Either end of a 200 mm underwater hull, at 1.0 MPa in sea water, is closed by this cap, which also carries what bolts on inside and outside; 24 a year. Inward from the tube's end, the bore is 194 mm at its mouth, 192 mm from 2.8 to 34 mm, then 190 H8 to 60 mm after a 20° lead-in, with eight M5 screws at 30 mm, 45° apart from 22.5°, and a fairing of 196.6 mm bore covers 12.5 mm outside the end. From the centre (across, up), the wet face at 22 mm takes bracket screws M5 at (±21, ±20), an M4 anode at (0, -62) and a 10 mm plate's tongue, 64 wide and 1.5 deep; the dry face takes M5 at (±56, 56), (±16, -77) and (±9, 22); nine M10 fittings (24 mm stems, 5 mm nuts) stand at radius 66, at 0, ±35, ±70, ±110 and ±145° from the top.

The cap is turned from a 6061-T6 billet, then milled and hard-anodised. The anode's spot and the eight radial threads are masked and stay bare: through the screws in them, the cap's anode guards the tube too.

- **Web:** 16 mm thick. The deepest blind M5 holes leave 4 mm of metal, and a 24 mm stem still passes its nut by 3 mm. As a supported plate, 14 mm thick at the slot, it sees about 50 MPa.
- **Flange:** 196 mm across and 12 mm long. It takes the 28 kN of pressure on the tube's end, and centres the fairing.
- **Seals:** two 3.53 mm O-rings in 184.4 mm grooves, squeezed 21% in the 190 bore.
- **Radial threads:** at 30 mm they run into the middle of the web, so they stay blind.
- **Slot:** 10.2 mm wide and 2 mm deep; it clocks the plate.
- **Pry windows:** four 14 mm holes at the flange let a screwdriver lever the cap off against the grip of its seals.

The part in FreeCAD (millimetres):

```python
"""End cap. z runs inward from the tube's end and y is up in the hull, so TOP and BOTTOM here point inward and outward."""

import math
import FreeCAD as App
import Part
from FreeCAD import Vector

HULL_R = 100
LEAD_IN = (1, 2.8)  # 20 degrees, for the O-rings
HULL_SCREW_IN = 30
HULL_SCREW_ANGLES = [22.5 + 45 * k for k in range(8)]
CAP_FLANGE_D, CAP_FLANGE_T = 196, 12
CAP_LAND_D, CAP_LAND_L, CAP_SPIGOT_D, CAP_L = 191.85, 33.5, 189.93, 56  # the spigot is 190 f7
CAP_RECESS_D, CAP_WET, CAP_DRY = 176, 22, 38
GROOVES, GROOVE_W, GROOVE_D = (38.5, 47), 4.8, 184.4  # for 3.53 mm cord
KEY_SLOT = (76, 10.2, 2)  # clocks the plate
PRY_ANGLES, PRY_D, PRY_Z = (0, 90, 180, 270), 14, 1  # a screwdriver in these windows levers the cap off the tube's end
CAP_ANODE = (0, -62)  # on a spot that is masked from the anodising
CAP_THREAD, RADIAL_THREAD = 9.5, 13.5
PORT_R, PORT_D = 66, 10.2  # for M10 bulkhead fittings
BOW_PORTS = {"antenna": 0, "camera": 35, "starboard lamp": 70, "port lamp": -70, "tunnel": 110, "sonar": -145, "log": 145, "magnet": -35, "vent": -110}
FRAME_T = 10
BRACKET_CAP_HOLES = [(-21, 15), (21, 15)]
RODS = [(-56, 56), (56, 56), (-16, -77), (16, -77)]
COLD_PLATE_HOLES = [(-9, 22), (9, 22)]
PITCH = {3: 0.5, 4: 0.7, 5: 0.8, 6: 1, 8: 1.25, 10: 1.5, 12: 1.5}
TOP = Vector(0, 0, 1)
BOTTOM = Vector(0, 0, -1)


def polar(r, angle):
    return r * math.cos(math.radians(angle)), r * math.sin(math.radians(angle))


def port(angle):
    """x and y of the port at that angle from the top."""
    return polar(PORT_R, angle)[::-1]


def radial(r, angle, z):
    """A place on a cylinder about z that looks outward."""
    return Vector(*polar(r, angle), z), Vector(*polar(1, angle), 0)


def drilled(place, d, depth):
    origin, z = place
    return Part.makeCylinder(d / 2, depth, origin, z * -1)


def tapped(place, m, depth):
    """A blind thread, drilled three pitches deeper."""
    return [drilled(place, m, depth), drilled(place, m - PITCH[m], depth + 3 * PITCH[m])]


def section(points):
    outline = [Vector(x, 0, z) for x, z in points]
    return Part.Face(Part.makePolygon(outline + outline[:1]))


def slot(length, width, depth, z):
    r = width / 2
    x = length / 2 - r
    outline = Part.Wire([
        Part.LineSegment(Vector(-x, -r, z), Vector(x, -r, z)).toShape(),
        Part.Arc(Vector(x, -r, z), Vector(x + r, 0, z), Vector(x, r, z)).toShape(),
        Part.LineSegment(Vector(x, r, z), Vector(-x, r, z)).toShape(),
        Part.Arc(Vector(-x, r, z), Vector(-x - r, 0, z), Vector(-x, -r, z)).toShape(),
    ])
    return Part.Face(outline).extrude(Vector(0, 0, depth))


CAP_BRACKET_HOLES = [(y, s * (z + FRAME_T / 2)) for y, z in BRACKET_CAP_HOLES for s in (1, -1)]
PORT_HOLES = [port(a) for a in sorted(BOW_PORTS.values())]

flange, land, spigot, recess = CAP_FLANGE_D / 2, CAP_LAND_D / 2, CAP_SPIGOT_D / 2, CAP_RECESS_D / 2
cap = section([(0, CAP_WET), (recess, CAP_WET), (recess, 1 - CAP_FLANGE_T), (recess + 1, -CAP_FLANGE_T), (flange - 1, -CAP_FLANGE_T), (flange, 1 - CAP_FLANGE_T),
               (flange, 0), (land, 0), (land, CAP_LAND_L), (spigot, CAP_LAND_L + 1), (spigot, CAP_L - LEAD_IN[1]), (spigot - LEAD_IN[0], CAP_L),
               (recess + 1, CAP_L), (recess, CAP_L - 1), (recess, CAP_DRY), (0, CAP_DRY)]).revolve(Vector(0, 0, 0), TOP, 360)

cuts = []
for z in GROOVES:
    ring = Part.makeCylinder(HULL_R, GROOVE_W, Vector(0, 0, z))
    cuts.append(ring.cut(Part.makeCylinder(GROOVE_D / 2, GROOVE_W, Vector(0, 0, z))))
cuts.append(slot(*KEY_SLOT, CAP_WET))
for x, y in PORT_HOLES:
    cuts.append(drilled((Vector(x, y, CAP_DRY), TOP), PORT_D, CAP_DRY - CAP_WET))
for x, y in RODS + COLD_PLATE_HOLES:
    cuts += tapped((Vector(x, y, CAP_DRY), TOP), 5, CAP_THREAD)
for x, y in CAP_BRACKET_HOLES:
    cuts += tapped((Vector(x, y, CAP_WET), BOTTOM), 5, CAP_THREAD)
for a in HULL_SCREW_ANGLES:
    cuts += tapped(radial(land, a, HULL_SCREW_IN), 5, RADIAL_THREAD)
cuts += tapped((Vector(*CAP_ANODE, CAP_WET), BOTTOM), 4, CAP_THREAD)
for a in PRY_ANGLES:
    cuts.append(drilled(radial(flange, a, PRY_Z), PRY_D, flange - recess + 2))

result = cap.cut(cuts).removeSplitter()
Part.show(result)
```
